Rain must not enter an electrical box where its lid rests on the front ledge. Measured from the outer face of the front wall, the ledge reaches 34 mm back, and its bend takes up the first 3.5 mm; the box's side walls are 933 mm apart inside. When closed, the lid lies 1.6 mm above the ledge. Four M5 screws pull it down, 22 mm back from the datum and 120 and 360 mm to each side of the middle. The seal stays on the ledge when the lid comes off. It sees sun, hosing and frost, and 300 are needed a year.

The gap is even and flat, so a flat strip is enough, and sheet rubber needs no mould, which 300 a year would hardly repay. EPDM withstands sun, water and frost. The sheet must be soft closed-cell sponge, not solid rubber: it yields to a light pull, and its closed cells don't soak up water.

The strip is 2 mm thick and glued to the ledge, so it stays there when the lid comes off. In the 1.6 mm gap it is squeezed by a fifth, enough to follow small waves in the sheet without bowing the lid between screws that are 240 mm apart. Soft sponge needs at most about 0.035 N/mm² for this, which over the strip's 27 400 mm² is 1 kN, or 240 N at each screw. Solid rubber of 60 Shore A would need at least 0.7 N/mm², 19 kN in all and nearly 5 kN at each screw, and would bend the lid and the ledge apart between them.

It starts 4.5 mm from the wall's face, 1 mm clear of the bend, so it lies on flat metal only, and it runs to the ledge's rear edge: 29.5 mm wide. Its length of 932 mm leaves half a millimetre at each side wall. The screws pass through 5.5 mm holes in the strip, so there is rubber all round each of them and water that creeps in under the lid cannot reach the thread.

CAD program (CadQuery, mm):

```python
"""Lid seal. Lies on the tray's ledge, under the lid's top screws."""

import cadquery as cq

CLEAR = {3: 3.4, 4: 4.5, 5: 5.5, 6: 6.6, 8: 9, 10: 11, 12: 13.5, 16: 17.5, 20: 21}
RAIL_END = 340
CAP_T = 10
BOX_T = 1.5
BOX_HALF = 468
BOX_Y = (RAIL_END + CAP_T, 684)
BOX_BEND = 2
TRAY_LEDGE = 34
LID_SCREW_X = (-360, -120, 120, 360)
LID_SCREW_Y = 372
SEAL_T = 2

start = BOX_BEND + BOX_T + 1
seal = (
    cq.Workplane("XY")
    .center(0, (start + TRAY_LEDGE) / 2)
    .rect(2 * (BOX_HALF - BOX_T) - 1, TRAY_LEDGE - start)
    .extrude(SEAL_T)
)
holes = (
    cq.Workplane("XY")
    .pushPoints([(x, LID_SCREW_Y - BOX_Y[0]) for x in LID_SCREW_X])
    .circle(CLEAR[5] / 2)
    .extrude(SEAL_T)
)

result = seal.cut(holes)
```
